The 12 mm lifting screw of a desktop robot hangs in two angular-contact bearings, each 8 x 22 x 7 mm, stacked under a 6 mm plate. This piece holds them from below and is itself held by four M4 screws that come down through the plate, at ±12 mm in both directions from the screw's axis. The plate has a recess 22 mm across and 1 mm deep for the upper bearing. The screw passes out downward and pulls on the bearings with up to 310 N at the motor's peak. The outer rings must be clamped whatever the tolerance of their width. A wall stands 24.5 mm from the axis, and a rising nut comes within 20 mm of the plate. The yearly need is 1,200.

The bore must be round and square to its face, so I turn the piece: face, rim and bore in one chucking, from 6061-T6. At 44 mm across it clears the wall by 2.5 mm, and at 16 mm high it stays clear of the nut.

The two bearings are 14 mm high. I bore the 22 mm seat 12.3 mm deep, so they stand 1.7 mm out. The plate's recess takes 1 mm of that, and 0.7 mm stays open between plate and housing. The screws therefore press on the outer rings whatever the tolerance of their width. The narrowest pair sets this gap: bearings of this bore made for pairing may each be 0.25 mm narrow, 0.5 mm together, and 0.2 mm then still stays open. With a gap of only 0.3 mm the housing would meet the plate with those rings 0.2 mm loose.

Below the seat an 18 mm hole lets the screw through and leaves a shoulder 2 mm wide under the outer ring, with 3.7 mm of metal beneath it to carry the 310 N.

The four M4 threads lie 17 mm from the axis, which leaves about 4 mm of wall toward the bore and 3 mm toward the rim. They are 9 mm deep and tapped in a jig.

CAD program (FreeCAD, mm):

```python
"""Bearing housing. Origin in the middle of its top face."""

import FreeCAD as App
import Part
from FreeCAD import Vector

DOWN = Vector(0, 0, -1)
PITCH = {3: 0.5, 4: 0.7, 5: 0.8, 6: 1.0, 8: 1.25}
DRILL_POINT = 0.3  # length of a drill's point, in diameters


def tapped(at, along, d, depth):
    """Cutters for a pattern of like blind tapped holes, from their mouths into the piece."""
    core = round(d - PITCH[d] + 0.01, 1)
    deep = depth + 3 * PITCH[d]
    cutters = []
    for p in at:
        thread = Part.makeCylinder(d / 2, depth, p, along)
        drilling = Part.makeCylinder(core / 2, deep - depth, p + along * depth, along)
        tip = Part.makeCone(core / 2, 0, DRILL_POINT * core, p + along * deep, along)
        cutters.append(thread.multiFuse([drilling, tip]))
    return cutters


def grid(xs, ys, z):
    return [Vector(x, y, z) for x in xs for y in ys]


def pair(offset, middle=0):
    return [middle - offset, middle + offset]


THRUST_D, THRUST_W, THRUST_RELIEF, THRUST_PROUD = 22, 7, 18, 1
HOUSING_D, HOUSING_H, HOUSING_SCREWS = 44, 16, 12
HOUSING_GAP = 0.7  # under the top plate, with bearings of full width; the narrowest pair still leaves 0.2
THRUST_SEAT = THRUST_PROUD + HOUSING_GAP - 2 * THRUST_W

r, bore, relief = HOUSING_D / 2, THRUST_D / 2, THRUST_RELIEF / 2

housing = Part.makeCylinder(r, HOUSING_H, Vector(0, 0, -HOUSING_H))
housing = housing.cut(Part.makeCylinder(relief, HOUSING_H, Vector(0, 0, -HOUSING_H)))
housing = housing.cut(Part.makeCylinder(bore, -THRUST_SEAT, Vector(0, 0, THRUST_SEAT)))

# chamfers around the top face, outside and at the bore
for radius, size in [(r, 0.5), (bore, 0.4)]:
    rim = [e for e in housing.Edges
           if e.BoundBox.ZMin > -0.01 and isinstance(e.Curve, Part.Circle) and abs(e.Curve.Radius - radius) < 0.01]
    housing = housing.makeChamfer(size, rim)

for screw in tapped(grid(pair(HOUSING_SCREWS), pair(HOUSING_SCREWS), 0), DOWN, 4, 9):
    housing = housing.cut(screw)

result = housing
Part.show(result)
```
